Four poles of a 63 A, 440 V isolator sit in this housing, which clips on a rail at up to 70 °C. Datum: rail front on the shaft axis, y up, z outward, in mm. The rail is 35 wide with 1 mm lips; the upper carries it, while a sprung latch 14 wide slides below. Poles are at x ±12 and ±30. In each, a bridge rides an 8 mm spring, its underside between z 9.5 and 14; a carrier 14.6 wide and 4 thick moves it. Fixed contacts, 9 × 2, with ears 12 wide from y ±19.4 to ±22.3, lie at z 18 from y ±6 to ±35.4. Shields 15.3 wide and 13 high end at z 20. Terminal cages, 14.4 × 11, stand at y ±28 down to z 9; wires enter at z 11 to 18. A deck closes everything at z 33.5, and a forced welded pole lifts it with 500 N. Arc gas must leave backward, clear of the rail. Fingers mustn't reach the cages. 50,000 a year.

Arcs burn inside, so the body is moulded in flame-retardant glass-filled polyamide. Chambers 16 mm wide leave 2 mm walls, which run the full height to the deck and part the poles.

A hollow peg 5 mm high centres each contact spring. Its top is at z 7, 2.5 mm below the open bridge. Ledges at z 7 carry the shields.

Gas leaves each break by a flue down to a duct 5 mm wide, which opens at the back from y 19.8 outward, beyond the rail. The duct's 2 mm roof is also the rest for the open cage. Shrouds 13 mm wide reach over 6 mm past the cages and keep fingers out.

The deck's two screws have holes 12 mm deep, to hold it against the 500 N.

The upper hook reaches 1.8 mm behind the rail's lip, in a slot 1.4 mm wide at its middle. Slot and latch grooves lie across the mould's pull, so two side slides form the slot and a third the grooves.

The part in CadQuery (millimetres):

```python
"""Switch body."""

import math
import cadquery as cq

DRAFT, SHUT_OFF, PLAY, THIN = 0.5, 3, 0.2, 2  # of the mouldings: draft, lean of windows, running play, inner wall
SIDES = (1, -1)
WALL = 3
SKIN = 2.4
RAIL_W = 35
FOOT_W, FOOT_H, HOOK_SLOT, HOOK_REACH = 35.4, 3, 1.4, 1.8
LATCH_WING = 14
LATCH_H = 5.4
LATCH_FLOOR = 1.5
LATCH_BODY = 11.5
LATCH_PULL = 2.5
LATCH_SEAT = 3.5
LATCH_POST = (3.4, 2.5)
LATCH_GROOVE = 2.8
LATCH_GROOVE_Z = -1.1
CONTACT_SPRING = dict(wire=0.75, outside=8, coils=6, free=21, fitted=12)
LATCH_SPRING = dict(wire=0.45, outside=3.5, coils=9, free=13, fitted=11)
POLE_XS, BLOCK_W, BLOCK_L, BODY_L, BODY_H, CHAMBER_W, CHAMBER_L, BAY_W = (-30, -12, 12, 30), 80, 80, 73, 33.5, 16, 36, 4
STRIP_T = 2
WAIST_W = 9
EAR_W = 12
EAR_YS = (19.4, 22.3)
TIP_Y = 10
TIP_H = 1
PEG_D = 6.2
PEG_H = 5
TERMINAL_Y, TERMINAL_W, TERMINAL_L, WIRE_W, WIRE_H, SHROUD_W, LEDGE = 28, 15.2, 12, 8, 7, 13, 1.4
CAGE_T = 2
SHIELD_L = 7.4
SHIELD_H = 13
FLUE_W, FLUE_Y, DUCT_W, DUCT_Y = 7.2, 20.8, 5, 19.8
CARRIER_T = 4
RIB = 1.5
DECK_SCREW_Y = 21.2
PILOT_D = 2.4
CLEAR_D = 3.3
BOSS_D = 6.5
PILOT_L = 12
BRIDGE_Z = THIN + CONTACT_SPRING["fitted"]
CONTACT_Z = BRIDGE_Z + STRIP_T + 2 * TIP_H
CONTACT_TOP = CONTACT_Z + STRIP_T
CAGE_Z = CONTACT_Z - WIRE_H - CAGE_T
TAIL_Y = TERMINAL_Y + TERMINAL_L / 2 + LEDGE


def level(z):
    return cq.Workplane("XY", origin=(0, 0, z))


def drafted(places, width, length, z, amount, angle=DRAFT):
    """Extrudes rectangles from level z with draft: they narrow away from it."""
    return level(z).pushPoints(places).rect(width, length).extrude(amount, taper=angle)


def both_ends(y):
    """A place and its twin, half a turn about z."""
    return [(0, y), (0, -y)]


def poles():
    return [(x, 0) for x in POLE_XS]


def pole_ends(y, dx=0):
    """The supply and the load end of each pole."""
    return [(x + dx, side * y) for x in POLE_XS for side in SIDES]


def wire_entries():
    return drafted(pole_ends(BLOCK_L / 2 - THIN), WIRE_W + THIN, 6 * THIN, BODY_H, CONTACT_Z - WIRE_H - BODY_H, SHUT_OFF)


def flues():
    """They lead each break's gas down to its duct."""
    return drafted(pole_ends(FLUE_Y - SKIN), FLUE_W, 2 * SKIN, CONTACT_Z, THIN - CONTACT_Z, SHUT_OFF)


def hook_groove(side):
    """Half of the slot for the rail's upper lip; it widens toward the block's side."""
    spread = BLOCK_W / 2 * math.tan(math.radians(DRAFT))
    width = HOOK_REACH + PLAY
    return (
        cq.Workplane("YZ", origin=(side * BLOCK_W / 2, FOOT_W / 2 - width / 2, -HOOK_SLOT / 2))
        .rect(width + 2 * spread, HOOK_SLOT + 2 * spread)
        .extrude(-side * BLOCK_W / 2, taper=DRAFT)
    )


def latch_grooves():
    return (
        cq.Workplane("XZ", origin=(0, -BLOCK_L / 2, 0))
        .pushPoints([(side * (LATCH_WING / 2 - 1), LATCH_GROOVE_Z) for side in SIDES])
        .rect(LATCH_GROOVE, LATCH_GROOVE)
        .extrude(-(BLOCK_L - RAIL_W) / 2, taper=DRAFT)
    )


wall_y = (CHAMBER_L / 2 + TERMINAL_Y - TERMINAL_L / 2) / 2

body = (
    level(BODY_H)
    .placeSketch(cq.Sketch().rect(BLOCK_W, BODY_L).vertices().fillet(THIN))
    .extrude(-BODY_H, taper=DRAFT)
)
# shrouds keep a finger from the cages
body = body.union(drafted(poles(), SHROUD_W, BLOCK_L, BODY_H, -BODY_H))

# arc chambers, with ribs that guide the carrier and keep the shields
depth = THIN - BODY_H
rib_y = (CARRIER_T + 3 * PLAY + RIB) / 2
outer_rib_y = (2 * TIP_Y - 3 * PLAY - RIB) / 2
end_y = outer_rib_y + RIB / 2
body = (
    body.cut(drafted(poles(), CHAMBER_W - 2 * RIB, CHAMBER_L - 2 * RIB, BODY_H, depth))
    .cut(drafted(poles(), CHAMBER_W, 2 * rib_y - RIB, BODY_H, depth))
    .cut(drafted(pole_ends((rib_y + outer_rib_y) / 2), CHAMBER_W, outer_rib_y - rib_y - RIB, BODY_H, depth))
    .cut(drafted(pole_ends((end_y + CHAMBER_L / 2) / 2), CHAMBER_W, CHAMBER_L / 2 - end_y, BODY_H, depth))
)

# the bay, parted by the bosses of the deck screws
boss_in, boss_out, bay_end = DECK_SCREW_Y - BOSS_D / 2, DECK_SCREW_Y + BOSS_D / 2, BODY_L / 2 - THIN
body = body.cut(drafted([(0, 0)], BAY_W, 2 * boss_in, BODY_H, depth))
body = body.cut(drafted(both_ends((boss_out + bay_end) / 2), BAY_W, bay_end - boss_out, BODY_H, depth))

body = body.cut(drafted(pole_ends(TERMINAL_Y), TERMINAL_W, TERMINAL_L, BODY_H, depth))
for side in SIDES:  # coring where the walls cross
    places = pole_ends(TERMINAL_Y - TERMINAL_L / 2, side * (TERMINAL_W - THIN) / 2)
    body = body.cut(drafted(places, THIN, SKIN, BODY_H, depth))

# the open cages rest on the ducts
body = body.union(drafted(pole_ends(TERMINAL_Y), DUCT_W + 2 * RIB, TERMINAL_L, THIN, CAGE_Z - THIN))
# they vent to the back, outside the rail
duct_l = BLOCK_L / 2 - SKIN - DUCT_Y
body = body.cut(drafted(pole_ends(DUCT_Y + duct_l / 2), DUCT_W, duct_l, 0, CAGE_Z - THIN))
body = body.cut(flues())

for side in SIDES:  # the shields stand on these
    places = pole_ends((CHAMBER_L - SHIELD_L) / 2, side * CHAMBER_W / 2)
    body = body.union(drafted(places, 2 * RIB, SHIELD_L + WALL, THIN, CONTACT_TOP - SHIELD_H - THIN))

# pegs for the contact springs
lean = PEG_H * math.tan(math.radians(2))
peg = (
    cq.Workplane("XZ", origin=(0, 0, THIN))
    .polyline([(PEG_D / 2 - RIB, 0), (PEG_D / 2, 0), (PEG_D / 2 - lean, PEG_H), (PEG_D / 2 - RIB + lean, PEG_H)])
    .close()
    .revolve(360, (0, 0, 0), (0, 1, 0))
)
for x in POLE_XS:
    body = body.union(peg.translate((x, 0, 0)))

body = body.cut(drafted(pole_ends(wall_y), CHAMBER_W, 2 * THIN + 1, BODY_H, CONTACT_TOP - PLAY - BODY_H))

# seats of the fixed contacts
depth = CONTACT_Z - BODY_H
body = (
    body.cut(drafted(pole_ends(wall_y), WAIST_W + 2 * PLAY, 2 * THIN + 1, BODY_H, depth))
    .cut(drafted(pole_ends(EAR_YS[0] - PLAY + THIN), EAR_W + 2 * PLAY, 2 * THIN, BODY_H, depth))
    .cut(drafted(pole_ends(TAIL_Y - LEDGE), WAIST_W + 2 * PLAY, 2 * LEDGE + 3 * PLAY, BODY_H, depth))
)
body = body.cut(wire_entries())

body = body.cut(level(BODY_H).pushPoints(both_ends(DECK_SCREW_Y)).circle(PILOT_D / 2).extrude(-PILOT_L, taper=DRAFT))
# coring under the screws
body = body.cut(
    level(0).pushPoints(both_ends(DECK_SCREW_Y + 0.5)).circle(CLEAR_D / 2).extrude(BODY_H - PILOT_L - THIN, taper=DRAFT)
)

# foot for the IEC 60715 rail
hook_y0, hook_y1 = RAIL_W / 2 - HOOK_REACH, FOOT_W / 2 + THIN
hook = level(0).center(0, (hook_y0 + hook_y1) / 2).rect(BLOCK_W - 1, hook_y1 - hook_y0).extrude(-FOOT_H)
gap = LATCH_WING + 4 * THIN
foot_w = (BLOCK_W - 1 - gap) / 2
feet = (
    level(0)
    .pushPoints([(side * (gap + foot_w) / 2, -(FOOT_W + THIN) / 2) for side in SIDES])
    .rect(foot_w, THIN)
    .extrude(-FOOT_H)
)
body = body.union(hook).union(feet)
for side in SIDES:
    body = body.cut(hook_groove(side))

# the latch's guides and its spring's post
drop = LATCH_FLOOR + PLAY - LATCH_H
guide_l = LATCH_BODY + THIN
guide_y = -RAIL_W / 2 - LATCH_PULL - guide_l / 2
post_y = -RAIL_W / 2 - LATCH_SEAT - LATCH_SPRING["fitted"] - LATCH_POST[1] / 2
body = body.union(drafted([(side * (LATCH_WING / 2 + PLAY), guide_y) for side in SIDES], 2 * THIN, guide_l, 0, drop))
body = body.union(drafted([(0, post_y)], *LATCH_POST, 0, drop))
body = body.cut(latch_grooves())

result = body
```
